Job: carry a toy car's wheel and turn it. Datum: the gearbox joint on the shaft's axis, z toward the wheel.

The wheel's socket takes 5.4 mm across and 3.6 over two flats, from z 9.7 to 17.7. The same end is wanted inboard, z -11.3 to -19.3. Bearings are plain bores at z 5.1 to 8.7 and z -8.2 to -10.3, the inner one 5.65 mm and ending in a thrust face at -8.2; the outer bore will be made to your shaft.

A 12-tooth pinion, module 0.5, shifted by 0.5, drives the shaft from 11.25 mm away, between z -8.1 and -5.4. The reduction must be 8 to 3. An acetal gear idles on the shaft from z -5.5 to 1.8 at four times its speed and needs a thrust face at its lower end.

Wheel load is 10 N in bumps at z 25.5; stall torque is 0.078 N m. Greased. Quantity: 80,000 a year.

Gear and shaft are one moulding, so no joint has to carry the torque. I choose PA6: it is tough under a knocked wheel and runs well against the acetal gear.

The reduction gives 32 teeth. At stall the tooth load is 0.078 / 0.008 = 10 N. The teeth are long, and play in the bearings can leave the load on one tooth's tip. There 9.1 N bends the tooth, 1.27 mm above a root 0.89 mm thick. On a 2.2 mm face that is 9.1 x 1.27 / (2.2 x 0.89² / 6) = 40 MPa. Moist PA6 yields at about 45 MPa, so this is acceptable only for a short stall, with little to spare.

Bending is worst where the flats begin: 10 N x 15.8 mm on a section modulus of 9.7 mm³ gives 16 MPa.

The mould parts at the gear's face, so the shaft thickens by 0.6° a side from each end toward the gear. A 7.6 mm collar gives both thrust faces, with 0.1 mm of float to each neighbour. Tapering 1.8 mm cores from both ends thin the section and leave a 1.6 mm web between them. The ends are chamfered to lead into the wheel.

CAD program (CadQuery, mm):

```python
"""Output shaft."""

from math import acos, cos, pi, radians, sin, sqrt, tan
import cadquery as cq

DRAFT = 0.6
OUTER_DEPTH, INNER_DEPTH = 8.7, 10.3
MODULE = 0.5
PRESSURE = 20
BACKLASH = 0.1
ADDENDUM, DEDENDUM, TIP_LAND = 1.2, 1.45, 0.2  # long teeth stay in mesh when the journals' play opens the centres
OUTPUT_Z = 32
FLOAT = 0.1
THRUST_IN = -8.2
OUTPUT_FACE = (-8, -5.8)
THIRD_FACE = (-5.4, -3.5)
SHAFT_D, SHAFT_FLATS, SHAFT_OUT, FLAT_L, SHAFT_CORE = 5.4, 3.6, 9, 8, 1.8  # TT wheel shaft
LEAD_IN = 0.3


def pillar(d, z0, z1, draft=0):
    """Round boss or hole, d across at z0, narrowing toward z1 by the draft."""
    r1 = d / 2 - abs(z1 - z0) * tan(radians(draft))
    profile = cq.Workplane("XZ").polyline([(0, z0), (d / 2, z0), (r1, z1), (0, z1)]).close()
    return profile.revolve(360, (0, 0), (0, 1))


def flatted(d, flats, z):
    """A circle with two flats, which face along y."""
    r, y = d / 2, flats / 2
    x = sqrt(r**2 - y**2)
    return (
        cq.Workplane("XY", origin=(0, 0, z))
        .moveTo(x, -y)
        .threePointArc((r, 0), (x, y))
        .lineTo(-x, y)
        .threePointArc((-r, 0), (-x, -y))
        .close()
        .val()
    )


def involute(angle):
    return tan(angle) - angle


def half_tooth(teeth, shift, r):
    """Half the angle that a tooth takes up at radius r, in radians."""
    base = MODULE * teeth / 2 * cos(radians(PRESSURE))
    thick = MODULE * (pi / 2 + 2 * shift * tan(radians(PRESSURE))) - BACKLASH / 2
    return thick / (MODULE * teeth) + involute(radians(PRESSURE)) - involute(acos(min(base / r, 1)))


def spur(teeth, shift, z0, z1):
    """Involute teeth from z0 to z1, one on the x axis; they are topped where they would lose their land."""
    pitch_r = MODULE * teeth / 2
    root, tip = pitch_r - MODULE * (DEDENDUM - shift), pitch_r + MODULE * (ADDENDUM + shift)
    while 2 * tip * half_tooth(teeth, shift, tip) < TIP_LAND:
        tip -= 0.01
    start = max(root, pitch_r * cos(radians(PRESSURE)))
    start = root if start - root < 0.1 else start
    middle = (start + tip) / 2

    def point(k, side, r):
        angle = 2 * pi * k / teeth + side * half_tooth(teeth, shift, r)
        return r * cos(angle), r * sin(angle)

    profile = cq.Workplane("XY", origin=(0, 0, z0)).moveTo(*point(-1, 1, root))
    for k in range(teeth):
        profile = profile.lineTo(*point(k, -1, root))
        if start > root:
            profile = profile.lineTo(*point(k, -1, start))
        profile = (
            profile.threePointArc(point(k, -1, middle), point(k, -1, tip))
            .lineTo(*point(k, 1, tip))
            .threePointArc(point(k, 1, middle), point(k, 1, start))
        )
        if start > root:
            profile = profile.lineTo(*point(k, 1, root))
    return profile.close().extrude(z1 - z0)


def shaft_end(shoulder, way, stations):
    """The TT shaft's end with its two flats; shaft and socket share the taper. stations: (distance from the shoulder, oversize)."""
    sizes = [(shoulder + way * along, more - 2 * along * tan(radians(DRAFT))) for along, more in stations]
    sections = [flatted(SHAFT_D + more, SHAFT_FLATS + more, z) for z, more in sizes]
    return cq.Workplane(obj=cq.Solid.makeLoft(sections, True))


ends = (-INNER_DEPTH - SHAFT_OUT, OUTER_DEPTH + SHAFT_OUT)
shaft = spur(OUTPUT_Z, 0, *OUTPUT_FACE)
shaft = shaft.union(pillar(SHAFT_D + 2.2, THRUST_IN + FLOAT, THIRD_FACE[0] - 0.2))
for root, end, way in zip(OUTPUT_FACE, ends, (-1, 1)):
    shaft = shaft.union(pillar(SHAFT_D + 0.02, end - way * FLAT_L, root, draft=-DRAFT))
    shaft = shaft.union(shaft_end(end - way * FLAT_L, way, [(0, 0), (FLAT_L - LEAD_IN, 0), (FLAT_L, -2 * LEAD_IN)]))
for end, way in zip(ends, (-1, 1)):
    shaft = shaft.cut(pillar(SHAFT_CORE, end, sum(ends) / 2 + way * 0.8, draft=DRAFT))

result = shaft
```
